Two servo motors lie in an open bay on the side of a robot's forearm, and this part closes the bay against chips and coolant to IP54. Lengths run back from the collar at the bay's front end, heights outward from the gasket on the bay's flat rim. Ten M5 threads stand in pairs: at 32, 100 and 168 mm, ±71 mm from the middle; at 236 mm, ±70 mm; and at 270 mm, ±34 mm. The motors rise 4 mm above that gasket and run forward under the collar; their sockets, 44 to 63 mm back, rise 23 mm over a width of ±51 mm. The plugs point back from the sockets, on centres up to 13.5 mm above the gasket. A 5 mm foam strip on the collar seals the front end. The rim is 156 mm wide; from 245 mm back its gasket narrows, to 88 mm at the rear end, 277 mm back. Nothing limits the height, and 3,000 are made a year.

The cover is a shallow shell of uneven thickness, and 3,000 a year pay for a metal mould. It is gravity die-cast in A356 with the crown up.

The crown stands 30 mm above the gasket and is 5 mm thick. That leaves 2 mm over the sockets. The outside slopes in toward the crown, so it leaves the mould easily and sheds chips.

The rim is about 18 mm wide and 7 mm thick under the screw heads. This keeps the gasket pressed between screws 68 mm apart. The seam face is milled flat, and each head has a 15 mm seat.

The front end stops 3 mm short of the collar at the rim and, as it leans back a little, 4 mm short at the crown. So the foam is squeezed from 5 to 3 mm at the rim, and to 4 mm at the crown. A window, 112 mm wide at its top, lets the motors pass. Its sides lean 5°, because the mould's halves shut on each other there.

CAD program (CadQuery, mm):

```python
"""Forearm cover, in the forearm's coordinates: x runs forward, with the collar at x = 613; outward is -y, with the gasket at y = -103; the middle is z = 0."""

import math
import cadquery as cq

CLEAR = {3: 3.4, 4: 4.5, 5: 5.5, 6: 6.6, 8: 9, 10: 11, 12: 13, 16: 18}
STOCK = 3
SHUT_OFF = math.tan(math.radians(5))  # the lean of faces on which the halves of a die meet

SEAM_Y = -103
CROWN_Y = -133
BAY_HALF = 78
BAY_END = 613
RIM_Z = 71
BAY_SCREWS = [(u, side * v) for u, v in ((343, 34), (377, RIM_Z - 1), (445, RIM_Z), (513, RIM_Z), (581, RIM_Z)) for side in (1, -1)]
COVER_END = BAY_END - 3
COVER_WINDOW_Y = -110
BAY_COVER = [(336, -44, 30), (368, -BAY_HALF, 30), (COVER_END, -BAY_HALF, 3), (COVER_END, BAY_HALF, 3), (368, BAY_HALF, 30), (336, 44, 30)]


def outline(corners, level):
    """A closed outline with round corners (x, z, radius), square to y at that level."""
    points = [cq.Vector(u, v) for u, v, _ in corners]
    path = cq.Workplane("XZ", origin=(0, level, 0))
    for k, p in enumerate(points):
        r = corners[k][2]
        back = (points[k - 1] - p).normalized()
        on = (points[(k + 1) % len(points)] - p).normalized()
        half = back.getAngle(on) / 2
        start = p + back * (r / math.tan(half))
        middle = p + (back + on).normalized() * (r / math.sin(half) - r)
        end = p + on * (r / math.tan(half))
        path = path.lineTo(start.x, start.y) if k else path.moveTo(start.x, start.y)
        path = path.threePointArc((middle.x, middle.y), (end.x, end.y))
    return path.close().val()


def inset(corners, by):
    """The same outline, so much smaller all round."""
    points = [cq.Vector(u, v) for u, v, _ in corners]
    smaller = []
    for k, p in enumerate(points):
        before = (p - points[k - 1]).normalized()
        after = (points[(k + 1) % len(points)] - p).normalized()
        a, b = cq.Vector(-before.y, before.x), cq.Vector(-after.y, after.x)
        q = p + (a + b) * (by / (1 + a.dot(b)))
        smaller.append((q.x, q.y, max(corners[k][2] - by, 2)))
    return smaller


def lofted(sections, ruled=True):
    """A body through (level, corners) sections."""
    wires = [outline(corners, level) for level, corners in sections]
    return cq.Workplane(obj=cq.Solid.makeLoft(wires, ruled))


def cover_section(by):
    """The cover's outline so far in; its front end stands nearly upright."""
    return [(COVER_END - by / 24 if u > 500 else u, v, 3 if u > 500 else r) for u, v, r in inset(BAY_COVER, by)]


def inside(by):
    return [(min(u, COVER_END - 4 - by / 8), v, r) for u, v, r in cover_section(by)]


skin = lofted(
    [(level, cover_section(by)) for level, by in ((SEAM_Y + STOCK, -0.2), (-111, 1.2), (-121, 5.5), (-129, 14), (CROWN_Y, 25))],
    ruled=False,
)

mouth = SEAM_Y + STOCK + 1
room = lofted([(CROWN_Y + 5, inside(26)), (-119, inside(18.5)), (mouth, inset(inside(18), -0.8))])

# the motors pass here
window = [(BAY_END - 20, -56, 3), (BAY_END + 10, -56, 3), (BAY_END + 10, 56, 3), (BAY_END - 20, 56, 3)]
passage = lofted([(COVER_WINDOW_Y, window), (mouth, inset(window, (COVER_WINDOW_Y - mouth) * SHUT_OFF))])

blank = skin.cut(room).cut(passage)

# seam face
seam_face = cq.Workplane("XZ", origin=(474, SEAM_Y, 0)).rect(284, 164).extrude(-(STOCK + 0.5))

# screw holes
screw_holes = cq.Workplane("XZ", origin=(0, SEAM_Y, 0)).pushPoints(BAY_SCREWS).circle(CLEAR[5] / 2).extrude(8)

# screw seats
screw_seats = cq.Workplane("XZ", origin=(0, SEAM_Y - 7, 0)).pushPoints(BAY_SCREWS).circle(15 / 2).extrude(22)

result = blank.cut(seam_face).cut(screw_holes).cut(screw_seats)
```
